- Carries and drives one side of a pool robot on tile, concrete and liner.
- Datum: midway between the two axles; h runs outward from the hull's side face.
- Wheels: axles 210 mm apart and 86 mm above the floor. Rims have a 76.5 mm radius, with 60 teeth and grooves 3.3 mm deep between h 11.5 and 36.5 mm.
- Beside the toothed rim, between h 36.5 and 43.5 mm, 60 posts 2.1 mm wide stand in line with the wheel's teeth. The gaps between them are free for sideways guiding, down to 70 mm radius.
- Once the part is on, a cover snaps onto each wheel. Its wall, 73 to 75.5 mm in radius, starts at h 43.5 mm and shuts the gaps' outer ends.
- The hull's flange ends at h 7 mm.
- Drive: up to 5 N m at the front wheel, about 64 N of pull.
- There is no tensioner. The owner fits the part by hand.
- Chlorinated water, sun, abrasive floors.
- 40,000 a year.

With no tensioner, the loop has to supply its own tension and still go on by hand. I mould it as an endless TPU band, 4 mm thick and 40.5 mm wide. It is 1.5 mm short at each end, so the wheels stretch it by 0.7%.

The drive's 64 N over 162 mm² is only 0.4 MPa, so the band needs no cords for strength.

Inside are 111 teeth, 3 mm deep. Once stretched, their pitch is 8.23 mm, and 60 of them match one turn of the wheel. Each tooth ends in a lug 6 mm deep at h 37 to 43 mm. The lugs drop between the wheel's posts, and the rim beside them keeps the track from walking inward in turns. Nothing on the wheel itself stops it from walking outward; the cover does, 0.5 mm beyond the lugs.

Outside, 63 ribs stand 5.5 mm high and reach the 86 mm floor radius. The inner edge starts at h 8 mm, 1 mm clear of the hull.

The part in CadQuery (millimetres):

```python
"""Track."""

import math
import cadquery as cq

AXLE_Y, AXLE_Z = 105, 86
TRACK_H = (8, 48.5)
TRACK_IN_R, TRACK_OUT_R, TRACK_PITCH_R = 76.5, 80.5, 78.6
TREADS, TREAD_START = 63, 0.95
TRACK_TEETH = 111
TRACK_TOOTH_DEPTH = 3
TRACK_STRETCH = 1.5  # the loop is drawn as moulded, so much short at each end; the wheels stretch it by 0.7%
GUIDE_H, GUIDE_DEPTH = (37, 43), 6  # the teeth end in guide lugs, which run between the wheel's rim and its cover
RIM_H = (9.5, 43.5)
LOOP_Y = AXLE_Y - TRACK_STRETCH


def pad(points, z0, z1):
    """An outline at z0, drawn to z1."""
    return cq.Workplane("XY", origin=(0, 0, z0)).polyline(points).close().extrude(z1 - z0)


def slot(radius):
    """The full height of the track, out to a radius round both wheels."""
    return (
        cq.Workplane("XY", origin=(0, 0, TRACK_H[0]))
        .slot2D(2 * LOOP_Y + 2 * radius, 2 * radius)
        .extrude(TRACK_H[1] - TRACK_H[0])
    )


def along_track(share, radius):
    """The place that is so far round the track from the top of the front wheel, with x pointing outward."""
    half_turn, straight = math.pi * radius, 2 * LOOP_Y
    s = share % 1 * 2 * (half_turn + straight)
    flip, s = divmod(s, half_turn + straight)
    return (
        cq.Location((0, 0, 0), (0, 0, 1), 180 * flip)
        * cq.Location((-LOOP_Y + max(s - half_turn, 0), 0, 0))
        * cq.Location((0, 0, 0), (0, 0, 1), 90 + 180 * min(s / half_turn, 1))
    )


def flanks(depth, half):
    return [(TRACK_IN_R - depth, -half), (TRACK_IN_R + 0.5, -2.1), (TRACK_IN_R + 0.5, 2.1), (TRACK_IN_R - depth, half)]


root, tip = TRACK_OUT_R - 0.5, AXLE_Z
tread_profile = (
    cq.Workplane("XZ")
    .moveTo(root - 3, TRACK_H[0] + 0.3)
    .lineTo(tip + 0.2 - 1.5, TRACK_H[0] + 0.3)
    .tangentArcPoint((1.5, 1.5))
    .lineTo(tip + 0.2, TRACK_H[1] - 0.6 - 4.5)
    .tangentArcPoint((-4.5, 4.5))
    .lineTo(root - 3, TRACK_H[1] - 0.6)
    .close()
    .extrude(5, both=True)
)
tread = pad([(root, -2.4), (tip, -1), (tip, 1), (root, 2.4)], *TRACK_H).intersect(tread_profile).solids().val()
tooth = (
    pad(flanks(TRACK_TOOTH_DEPTH, 1.25), RIM_H[0] + 2.5, GUIDE_H[0])
    .union(pad(flanks(GUIDE_DEPTH, 1), *GUIDE_H))
    .solids()
    .val()
)

treads = (
    cq.Workplane("XY")
    .pushPoints([along_track((k + TREAD_START) / TREADS, tip) for k in range(TREADS)])
    .eachpoint(lambda loc: tread.moved(loc))
)
teeth = (
    cq.Workplane("XY")
    .pushPoints([along_track(k / TRACK_TEETH, TRACK_PITCH_R) for k in range(TRACK_TEETH)])
    .eachpoint(lambda loc: tooth.moved(loc))
)

result = slot(TRACK_OUT_R).cut(slot(TRACK_IN_R)).union(treads).union(teeth)
```
